Pulling on an appliance's mains cord must not load its terminals. A clamp inside the base has to hold the cord. Datum: the cord's axis, z up.

- The cord is round, 7 mm across, with a rubber sheath.
- It lies on a fixed saddle whose top is at z = -3.2.
- On each side, 8 mm from the axis, stands a 7 mm boss with its top at z = 1.5 and a pilot for a 2.9 mm thread-cutting screw.
- The cord must hold against a 60 N pull, without damage to its sheath.
- The clamp lies close to mains wiring, so it must insulate and not feed a flame.
- Warm, dry surroundings.
- 100,000 a year.

A bar across the two bosses does the job. It is 3.5 mm thick and 7.5 mm wide with round ends, and has 3.4 mm holes 16 mm apart.

Its underside has a groove of the cord's own 3.5 mm radius, so the pressure spreads over the sheath. The groove is only 1 mm deep. With the bar tight on the bosses, its roof is 2.5 mm above the cord's axis, where the free cord would reach 3.5 mm. Together with the saddle it squeezes the 7 mm cord to 5.7 mm. The bosses set this squeeze, so the fitter can't overtighten it.

The material is PA6 with 30% glass in a V0 grade: stiff, insulating and self-extinguishing. The bar is injection-moulded and parts on its underside, with the groove in the core. Whether the grip holds 60 N has to be tested.

The model, in OpenSCAD:

```openscad
/*
Cord clamp. Here z = 0 is the bar's underside, on the bosses' tops, 1.5 mm above the cord's axis.

CORD_Z and CLAMP_Z are the heights of the cord's axis and of the bosses' tops above the table.
*/

$fn = 96;

BOSS_D = 7;
CLEAR_D = 3.4;
CORD_D = 7;
CORD_Z = 13.5;
CLAMP_X = 8;
CLAMP_Z = 15;
CLAMP_T = 3.5;
CLAMP_SQUEEZE = 1;

eps = 0.01;

module bar() {
    r = (BOSS_D + 0.5) / 2;
    hull()
        for (x = [-CLAMP_X, CLAMP_X])
            translate([x, 0, 0])
                cylinder(h = CLAMP_T, r1 = r, r2 = r - CLAMP_T * tan(2));
}

module cord() {
    translate([0, 0, CORD_Z - CLAMP_Z - CLAMP_SQUEEZE])
        rotate([90, 0, 0])
            cylinder(h = 10, d = CORD_D, center = true);
}

module cord_clamp() {
    difference() {
        bar();
        cord();
        for (x = [-CLAMP_X, CLAMP_X])
            translate([x, 0, -eps])
                cylinder(h = CLAMP_T + 2 * eps, d = CLEAR_D);
    }
}

cord_clamp();
```
